Each massage head has two of these shafts, so we need ten a year. One brings the motor's torque to a bevel pinion; the other is a spare take-off. Along the shaft from its inner end:
- 2.85 to 8.45 mm: the pinion, which an E-clip for a 3.2 mm groove must hold from inside.
- 8.6 to 22 mm: a nylon bearing, 4.9 mm bore, greased.
- 23.9 to 27.9 mm: the teeth of a driving gear, whose hub starts at 22.15 mm.
- 31.7 to 39.7 mm: a small gear.

All gears have the construction kit's cross hole for a 4.8 mm axle with 1.8 mm ribs. Students want at least 20 mm of bare kit axle beyond the last gear, but nothing may pass 75 mm. The driving gear brings 0.18 N m and pushes sideways with 17 N, at up to 75 rpm.

The shaft has to be a kit axle for its gears and a smooth journal for its bearing. It starts as 4.8 mm drawn aluminium bar. Four flutes are milled at each end to leave the kit's cross, and the middle stays round. The flutes run out about 1.4 mm into each end of the bearing, which leaves nearly 11 mm of full journal.

Strength is no problem. The driving gear sits 3.9 mm outside the bearing, and 17 × 3.9 = 66 N mm bends the cross with about 9 MPa. The pinion loads its end more: 180 N mm at its mean tooth radius of 5.2 mm is 35 N, and 35 × 4.3 mm from the bearing = 150 N mm, or about 21 MPa. The torque adds about 21 MPa of shear in the ribs. Together that is some 42 MPa, and aluminium 6061-T6 yields only at 240 MPa or more. The bearing decides the surface instead, so the shaft is hard anodised against wear.

A groove at 2.25 mm takes the clip inside the pinion. At 66 mm long, the shaft leaves 26 mm bare for add-ons. The ends are rounded by 1 mm so that gears slide on easily.

The part in CadQuery (millimetres):

```python
"""Side shaft. Aluminium, round in its bearing. A clip inside the pinion keeps it in the frame."""

import cadquery as cq

AXLE_D = 4.8
AXLE_RIB = 1.8
AXLE_END_R = 1
FLUTE_W, FLUTE_R = 3, 0.5  # four milled flutes leave the cross on a metal shaft
END_PLAY = 0.3
COLLAR_D = 6
MODULE = 1
CROWN_TEETH = 20
BEVEL_BACK = 2.8  # from the pitch circle to the back face
BEVEL_HUB_L = 5.6
MESH_EASE = END_PLAY / 2  # each bevel gear stands so far back, so that the teeth stay free at either end of their play
SIDE_TIP_X = 70.5
SIDE_SHAFT_L = 66
CLIP_T = 0.6
GROOVE_D, GROOVE_W = 3.2, 0.65  # to DIN 6799
FRAME_W = 53  # over the side bearings
SIDE_END_X = SIDE_TIP_X - SIDE_SHAFT_L
PINION_BACK = CROWN_TEETH * MODULE / 2 + BEVEL_BACK + MESH_EASE
SIDE_CLIP_X = PINION_BACK - BEVEL_HUB_L - CLIP_T
SIDE_HUB_X = (FRAME_W + END_PLAY) / 2
SIDE_ROUND = PINION_BACK - SIDE_END_X, SIDE_HUB_X - SIDE_END_X


def round_bar(length):
    """A bar of the axle's diameter along x from the origin, with rounded ends."""
    return cq.Workplane("YZ").circle(AXLE_D / 2).extrude(length).edges("%CIRCLE").fillet(AXLE_END_R)


def flutes(start, end):
    """Cutter for the four flutes that leave the kit's cross on a round shaft along x. They run out beyond start and end."""
    return (
        cq.Workplane("XY", origin=(0, 0, AXLE_RIB / 2))
        .pushPoints([((start + end) / 2, side * (AXLE_RIB + FLUTE_W) / 2) for side in (1, -1)])
        .slot2D(end - start + FLUTE_W, FLUTE_W)
        .extrude(AXLE_D)
        .edges("<Z")
        .fillet(FLUTE_R)
        .mirror("XY", (0, 0, 0), union=True)
    )


def band(start, length, d, bore=0):
    """A disc or ring round x: a collar to add, or a groove to cut."""
    ring = cq.Workplane("YZ", origin=(start, 0, 0)).circle(d / 2)
    if bore:
        ring = ring.circle(bore / 2)
    return ring.extrude(length)


def groove_at(clip_at):
    """Where the groove begins for a clip that begins at clip_at."""
    return clip_at + (CLIP_T - GROOVE_W) / 2


def clip_groove(clip_at):
    return band(groove_at(clip_at), GROOVE_W, COLLAR_D, GROOVE_D)


result = (
    round_bar(SIDE_SHAFT_L)
    .cut(clip_groove(SIDE_CLIP_X - SIDE_END_X))
    .cut(flutes(0, SIDE_ROUND[0]))
    .cut(flutes(SIDE_ROUND[1], SIDE_SHAFT_L))
)
```
